On the left of a spa robot's lid, this visible panel closes the side and carries one leg of a swinging float arm. Datum: the arm's pivot, y to the rear, 7° flatter than the lid's seam, z square to it, x outward from the robot's middle.

- Lid bosses for 2.9 screws from below, at x = 84.4: (-69.1, 12.7), (-23.1, 18.7), (30.9, 24.7).
- The arm's hub, 19 across, begins at x = 103.4. Its pin is 10 across and snaps in from outside.
- The arm must stop at both ends of its swing. Its two lugs, 3.6 thick, then point rearward at -13° and +27° from the y axis; they reach 14.5 and 20 from the pivot, between x = 103.4 and 109.5. Hanging in air, the arm presses the lower one with 10 N.
- A tyre 100 across turns below, centred at (-5.6, -85.7).
- A brush 62 across turns ahead, centred at (-127.7, -37.1).
- Behind the panel's lower edge stand the hull's flange, out to x = 90, and at the front the gear arm with its screw heads, out to x = 94.9.
- Above, the lid's wing ends in a lip 4.4 deep, and the panel ends under it.
- Sun, chlorine, 20,000 a year.

It is a show part in the sun, so I take ASA, moulded with the cavity on the outer face. The skin is 2.4 thick. Its lower band is part of a large sphere of 380 radius; above that, round the pivot, it is sunk to a flat floor at x = 91.7, which leaves room for the arm's hub and lugs. The step between the two, up to 16 deep, stiffens it. The lower edge arches 1.9 over the tyre.

The pivot has a hollow boss of 18 across, ending at x = 103, so 0.4 is left to the arm's hub for sand. The pin's hole is 10.2.

Both stops are one block behind the pivot. Its two flanks lie where the lugs end up, so the lower lug lands on one and the upper on the other. The block is cored from inside to a wall of about 2, so it leaves no sink mark.

Three tabs, 14 wide and 3 thick, reach in under the lid's bosses. Each has two gussets, since the arm's pull would otherwise bend it at its root. A slide forms the screw holes. At their full thickness the tabs would be thicker than the skin that they stand on, 3 against 2.4, and would leave sink marks on the show face. So each tab has a groove along its root, 2 wide and 1.6 deep in its underside, which leaves 1.4 there beside the gussets; these bridge it, and the same slide forms it from below.

CAD program (CadQuery, mm):

```python
"""Left fairing. The brief's pivot lies at y = -22.9, z = 36.3 here, and the robot's middle at x = 0. The right one is drawn and then mirrored, so outward is -x in the result."""

import math
import cadquery as cq

HERE = cq.Location()
SIDES = (1, -1)


def box(x0, x1, y0, y1, radius=0):
    return [(x0, y0, radius), (x1, y0, radius), (x1, y1, radius), (x0, y1, radius)]


DECK = cq.Location((0, 0, 107), (1, 0, 0), 30)  # the housings are split on this plane and drawn in it: u along it, w up from it
LEVEL = DECK.inverse  # the floor's frame, seen from the deck
SIDE = cq.Location(cq.Plane.named("YZ"))  # sketches seen from the side: local z is x
PIVOT_AT = (-38, 127)
ARM_DROOP, ARM_SWING = 17, 140
WALL, DRAFT = 2.4, 0.8
CLEAR_D = 3.3
RIM_U, RIM_W, RIM_SLOPE = -150, 36, 7
RIM = cq.Location((0, RIM_U, RIM_W), (1, 0, 0), RIM_SLOPE)  # the plane on which the lid lies
WING = [(-160, 21, 0), (-140, 42, 0), (-112, 56, 0.04), (-88, 63.5, 0.1), (-62, 69.5, 0.2), (-33, 75, 0.3), (-5, 79, 0.38), (40, 81.5, 0.46)]  # (u, w, rise outward) at WING_X
WING_X, WING_CROWN, WING_LIP = 83, 400, 4.4
LID_GAP = 0.4
FAIRING_SCREWS = [(84.4, -92), (84.4, -46), (84.4, 8)]
FAIRING_R, FAIRING_CROWN, FAIRING_X = 380, (108, -35, 25), 89.3
TAB_T, TAB_W = 3, 14
TAB_ROOT_T, TAB_GROOVE_W = 1.4, 2  # a groove under each tab's root keeps sink marks off the show face
FAIRING_SHAPE = [(-141, 33, 1, -3), (-114, 8, 6), (-111, -8, 3), (-73, -18.5, 4), (-50, -1, 30), (-4, 7.5, 60), (24, 19.5, 8), (29.5, 50, 40), (28.5, 105), (-141, 105)]
RECESS_SHAPE = [(-150, 46, 0), (-104, 20.5, 70), (-22, 16, 70), (22, 42, 14), (24.5, 120), (-150, 120)]
PIVOT_BOSS_D = 18
PIVOT_BOSS_X = 103
PIVOT_PIN_D = 10
STOP_R = (11, 31)
STOP_X = 109.5
LUG_T = 3.6
WHEEL_X = 96


def on_deck(y, z):
    """A point of the side view as (u, w)."""
    return (LEVEL * cq.Location((0, y, z))).toTuple()[0][1:]


def outline(corners, inset=0.0):
    """A wire of lines and arcs through the corners, moved inward by inset."""
    corners = [(*c, 0, 0)[:4] for c in corners]
    points = [complex(*c[:2]) for c in corners]
    pairs = list(zip(points, points[1:] + points[:1]))
    way = math.copysign(1, sum((a.conjugate() * b).imag for a, b in pairs))

    def depth(k, p):
        """How far p lies inside side k, and the way inward."""
        (a, b), bulge = pairs[k], corners[k][3]
        inward = (b - a) / abs(b - a) * 1j * way
        if not bulge:
            return ((p - a) * inward.conjugate()).real, inward
        radius = (abs(b - a) ** 2 / 4 + bulge**2) / (2 * bulge)
        spoke, sign = (a + b) / 2 + inward * (radius - bulge) - p, math.copysign(1, radius)
        return radius - sign * abs(spoke), sign * spoke / abs(spoke)

    bends = []
    for k, p in enumerate(points):
        turn = way * math.copysign(1, (depth(k - 1, p)[1].conjugate() * depth(k, p)[1]).imag)
        radius = turn * max(corners[k][2] - turn * inset, 0.25) if corners[k][2] else 0
        for _ in range(20):
            (d1, n1), (d2, n2) = depth(k - 1, p), depth(k, p)
            p += 1j * ((inset + radius - d2) * n1 - (inset + radius - d1) * n2) / (n1.conjugate() * n2).imag
        bends.append([p - radius * n / abs(n) for n in (n1, n1 + n2, n2)])

    def xy(*ps):
        return [cq.Vector(p.real, p.imag, 0) for p in ps]

    edges = []
    for k, bend in enumerate(bends):
        a, b = bend[2], bends[(k + 1) % len(bends)][0]
        deep, inward = depth(k, (a + b) / 2)
        if corners[k][2]:
            edges.append(cq.Edge.makeThreePointArc(*xy(*bend)))
        if corners[k][3]:
            edges.append(cq.Edge.makeThreePointArc(*xy(a, (a + b) / 2 + (inset - deep) * inward, b)))
        else:
            edges.append(cq.Edge.makeLine(*xy(a, b)))
    return cq.Wire.assembleEdges(edges)


def prism(corners, z0, z1, draft=DRAFT, inset=0.0, at=HERE):
    """The outline at z0, drawn to z1 with draft; a negative draft widens it."""
    base = outline(corners, inset).moved(cq.Location((0, 0, z0)))
    if not draft:
        return cq.Solid.extrudeLinear(cq.Face.makeFromWires(base), cq.Vector(0, 0, z1 - z0)).moved(at)
    top = outline(corners, inset + abs(z1 - z0) * math.tan(math.radians(draft))).moved(cq.Location((0, 0, z1)))
    return cq.Solid.makeLoft([base, top], True).moved(at)


def peg(d, z0, z1, where=(0, 0), draft=DRAFT, at=HERE):
    """A round boss or core pin, d across at z0, that tapers toward z1."""
    tip = d / 2 - abs(z1 - z0) * math.tan(math.radians(draft))
    body = cq.Workplane("XZ").polyline([(0, z0), (d / 2, z0), (tip, z1), (0, z1)]).close().revolve(360, (0, 0), (0, 1))
    return body.val().moved(at * cq.Location((where[0], where[1], 0)))


def above(z, at=HERE):
    return prism(box(-400, 400, -400, 400), z, z + 400, 0, at=at)


def polar(radius, angle, centre=(0, 0)):
    return centre[0] + radius * math.cos(math.radians(angle)), centre[1] + radius * math.sin(math.radians(angle))


def rim_height(u):
    return RIM_W + (u - RIM_U) * math.tan(math.radians(RIM_SLOPE))


def under_wing(inset=0.0):
    """All that lies under the right wing's top."""
    sections = []
    for x in (35, 76, 117):
        line = cq.Edge.makeSpline([cq.Vector(x, u, w + rise * (x - WING_X) - (x - WING_X) ** 2 / WING_CROWN) for u, w, rise in WING])
        points = [line.positionAt(k / 10) + cq.Vector(1, 0, 0).cross(line.tangentAt(k / 10)) * (-inset * 1.04) for k in range(11)]
        feet = [cq.Vector(x, p.y, -40) for p in (points[-1], points[0])]
        corners = [points[-1], *feet, points[0]]
        sides = [cq.Edge.makeLine(a, b) for a, b in zip(corners, corners[1:])]
        sections.append(cq.Wire.assembleEdges([cq.Edge.makeSpline(points), *sides]))
    return cq.Solid.makeLoft(sections)


def fairing_tab_w(u):
    """The height at which a fairing's tab meets its boss in the lid."""
    return round(rim_height(u) + 6)


def fairing_skin(inset=0.0):
    x, u, w = FAIRING_CROWN
    crown = cq.Solid.makeSphere(FAIRING_R - inset, cq.Vector(0, 0, 0), cq.Vector(0, 0, 1), -25, 25, 60)
    return (
        cq.Workplane(obj=prism(FAIRING_SHAPE, FAIRING_X - 5, 112, 1, inset, SIDE))
        .intersect(crown.moved(cq.Location((x - FAIRING_R, u, w), (0, 0, 1), -30)))
        .cut(prism(RECESS_SHAPE, FAIRING_X + WALL - inset, 115, -1.5, -inset, SIDE))
    )


def stop_block(inset=0.0):
    """The hollow block behind the pivot, between the two lugs' end positions."""
    low, high = ARM_DROOP, 180 + ARM_DROOP - ARM_SWING

    def corner(r, angle, side):
        return polar(side * (LUG_T / 2 + 0.02), angle + 90, polar(r, angle, PIVOT_AT))

    shape = [(*corner(STOP_R[0], low, 1), 0.5), (*corner(STOP_R[1], low, 1), 2), (*corner(STOP_R[1], high, -1), 2), (*corner(STOP_R[0], high, -1), 0.5)]
    if inset:
        return prism([(*corner(STOP_R[0] - 5.6, (low + high) / 2, 0), 2.8), *shape[1:3]], STOP_X - inset, 80, -0.6, inset, LEVEL * SIDE)
    return prism(shape, STOP_X, FAIRING_X + 1, -0.6, 0.07, LEVEL * SIDE)


def make_side_fairing():
    pivot = on_deck(*PIVOT_AT)
    fairing = (
        fairing_skin()
        .cut(fairing_skin(WALL))
        .union(stop_block())
        .union(peg(PIVOT_BOSS_D, PIVOT_BOSS_X, FAIRING_X + 1, pivot, -1, SIDE))
        .intersect(above(FAIRING_X, SIDE))
        # clears the flange and the gear arm
        .cut(prism(box(-150, 20, -30, 11), 88, 90.8, at=SIDE))
        .cut(prism(box(-150, -52, -30, 8), 88, WHEEL_X - 0.6, at=SIDE))
        .cut(stop_block(2))
        .cut(peg(PIVOT_BOSS_D - 4.6, PIVOT_BOSS_X - 3, 80, pivot, -1, SIDE))
        .cut(peg(PIVOT_PIN_D + 0.2, 110, 90, pivot, 0, SIDE))
    )
    # it ends under the wing, and under the wing's front and rear walls
    fairing = fairing.intersect(
        under_wing(WING_LIP + 0.3).fuse(
            under_wing(WALL + 0.3).intersect(prism(box(80, 93, -120, 23), 0, 100, 0)),
            prism(box(80, 130, -170, 50), -30, 20, 0),
        )
    )
    for x, u0, u1 in ((88, -10, 17.2), (88, 174.6, 200), (FAIRING_X + WALL, 171, 200)):
        fairing = fairing.cut(prism(box(u0, u1, LID_GAP - 0.5, 80), x, 112, 0.6, at=RIM * SIDE))
    for x, u in FAIRING_SCREWS:
        top = fairing_tab_w(u)
        groove = prism(box(FAIRING_X - TAB_GROOVE_W, FAIRING_X + 2, u - TAB_W, u + TAB_W), top - TAB_T - 1, top - TAB_ROOT_T, 0)  # runs on past the tab's end, which lies in the skin
        tab = prism(box(u - TAB_W / 2, u + TAB_W / 2, top - TAB_T, top, 0.5), FAIRING_X + 1, x - 3.8, 0.6, -0.03, SIDE)
        fairing = fairing.union(tab.cut(groove))
        gusset = prism([(x - 3, top - 1), (FAIRING_X + 1, top - 1), (FAIRING_X + 1, top + 6)], -u - TAB_W, -u + TAB_W, 0, at=cq.Location(cq.Plane.named("XZ")))
        for side in SIDES:
            rib = prism(box(u + side * 5.4 - 0.8, u + side * 5.4 + 0.8, top - 2, top + 8), FAIRING_X + 1, x - 3, 0.6, at=SIDE)
            fairing = fairing.union(rib.intersect(gusset))
        fairing = fairing.cut(peg(CLEAR_D, top + 1, top - TAB_T - 1, (x, u), 0))
    return fairing


result = make_side_fairing().mirror("YZ")
```
